- Guards the rack and rail under the front edge of a robot's carriage from dust and hands, at its right-hand end.
- Datum: top right corner of the carriage plate's front face. Distances are to the left and down.
- M6 threads in that face: 40, 210 and 380 mm left, 17 mm down. One more in the plate's end face: 50 mm back, 17 mm down, behind a 3 mm spacer.
- The next guard begins 428 mm left.
- A sensor bracket, 70 mm wide, sits behind the guard. Two M6 screws go into it from the front at 280 and 330 mm left, 88 mm down. Below 110 mm down, the sensor and its cable need the space from 265 mm left onward kept open. The drive motor's two cables come out to the front there too, 375 and 412 mm left.
- The drive pinion turns behind the next guard. Its teeth begin 469 mm left, 134 to 162 mm down. The datum is 3033 mm above the floor.
- The girder's side is 108 mm behind the front face; blocks on it start 288 mm down.
- Abrasive dust, wiping down. 40 a year.

Dust and wiping would soon wear paint off a thin guard, so I use 2 mm stainless 304, laser-cut and bent.

The front sheet hangs 259 mm below the plate's top, which leaves 29 mm over the blocks on the girder. Its lower edge folds in by 100 mm, 8 mm short of the girder. That closes the gap from below and stiffens the long edge. The right-hand end folds back by 100 mm too and is screwed to the plate's end face over the spacer. At the corner the two folds stop short of each other, so both can be bent from one blank. The guard has no holes but those for its six screws: a spare one, even of 9 mm, would let dust through.

On the left, a notch 166 mm wide leaves only the top 105 mm of the sheet. The sensor and its cable sit behind that opening, the drive motor's two cables come out through it, and the strip above it takes the bracket's two screws. The opening does not keep hands out: 88 mm stay free between the bracket and the next guard, and the pinion's teeth turn 41 mm beyond that guard's edge. The sensor and the cables need the opening, so I can't close it here. Instead I ask the carriage's designer for a fixed cover round the pinion: 2 mm steel, clamped to the gearbox, closed below and open only toward the rack. At 110 mm inside, it clears the 101.5 mm pinion by 4 mm and the next guard by 5 mm. It must end 4 mm from the rack, which is too little for a finger. The rack itself stays within reach through the opening. The lower edge hangs 2774 mm above the floor, more than the 2700 mm that ISO 13857 asks for, so nobody standing there can reach in. Anyone who works up at the carriage must lock the drive off first. The lower fold begins beside the notch. The guard ends 2 mm from its neighbour, so each comes off alone.

The part in CadQuery (millimetres):

```python
"""Short apron. x runs to the right, y to the back and z up; the brief's datum lies at (400, -588, -27)."""

import cadquery as cq

CLEARANCE = {3: 3.4, 4: 4.5, 5: 5.5, 6: 6.6, 8: 9, 10: 11, 12: 13.5, 16: 17.5, 20: 22, 24: 25}

SENSOR_X = 95
PLATE_X = (-1000, 400)
PLATE_Y = (-588, 480)
PLATE_TOP = -27
APRON_T, APRON_H, APRON_RETURN, APRON_SPLIT, NOTCH_X, NOTCH_H = 2, 257, 100, -26, 140, 105
SHORT_APRON_SCREWS = [(x, PLATE_TOP - 17) for x in (20, 190, 360)]
APRON_SPACER = (12, 6.4, 3)
APRON_END_SCREW = (PLATE_Y[0] + APRON_RETURN / 2, PLATE_TOP - 17)
BRACKET_SCREWS = [(SENSOR_X - 25, -115), (SENSOR_X + 25, -115)]


def folded(plane, origin, corners, length, axis):
    """Sheet bent once, extruded from its outline; the second corner is inside the bend, the fifth outside."""
    sheet = cq.Workplane(plane, origin=origin).polyline(corners).close().extrude(length)
    for corner, r in ((corners[1], APRON_T), (corners[4], 2 * APRON_T)):
        middle = cq.Workplane(plane, origin=origin).plane.toWorldCoords((*corner, length / 2))
        sheet = sheet.edges(axis).edges(cq.selectors.NearestToPointSelector(middle.toTuple())).fillet(r)
    return sheet


def apron(x_open, x_end, x_return):
    """A skirt on the carriage's front edge, folded in below and at its outer end."""
    y, low, t = PLATE_Y[0], PLATE_TOP - APRON_H, APRON_T
    back = y + APRON_RETURN
    end = folded(
        "XY",
        (0, 0, low + 8),
        [(x_end, back), (x_end, y), (x_open, y), (x_open, y - t), (x_end + t, y - t), (x_end + t, back)],
        APRON_H - 8,
        "|Z",
    )
    below = folded(
        "YZ",
        (x_return, 0, 0),
        [(back, low), (y, low), (y, PLATE_TOP), (y - t, PLATE_TOP), (y - t, low - t), (back, low - t)],
        x_end - 6 - x_return,
        "|X",
    )
    return end.union(below)


notch = cq.Workplane("XY", origin=(APRON_SPLIT, PLATE_Y[0] - APRON_T, PLATE_TOP - APRON_H)).box(
    NOTCH_X - APRON_SPLIT, APRON_T, APRON_H - NOTCH_H, centered=False
)
front_holes = (
    cq.Workplane("XZ", origin=(0, PLATE_Y[0], 0))
    .pushPoints(SHORT_APRON_SCREWS + BRACKET_SCREWS)
    .circle(CLEARANCE[6] / 2)
    .extrude(APRON_T)
)
end_hole = (
    cq.Workplane("YZ", origin=(PLATE_X[1], 0, 0))
    .pushPoints([APRON_END_SCREW])
    .circle(CLEARANCE[6] / 2)
    .extrude(APRON_SPACER[2] + APRON_T)
)

result = (
    apron(APRON_SPLIT, PLATE_X[1] + APRON_SPACER[2], NOTCH_X)
    .cut(notch)
    .cut(front_holes)
    .cut(end_hole)
)
```
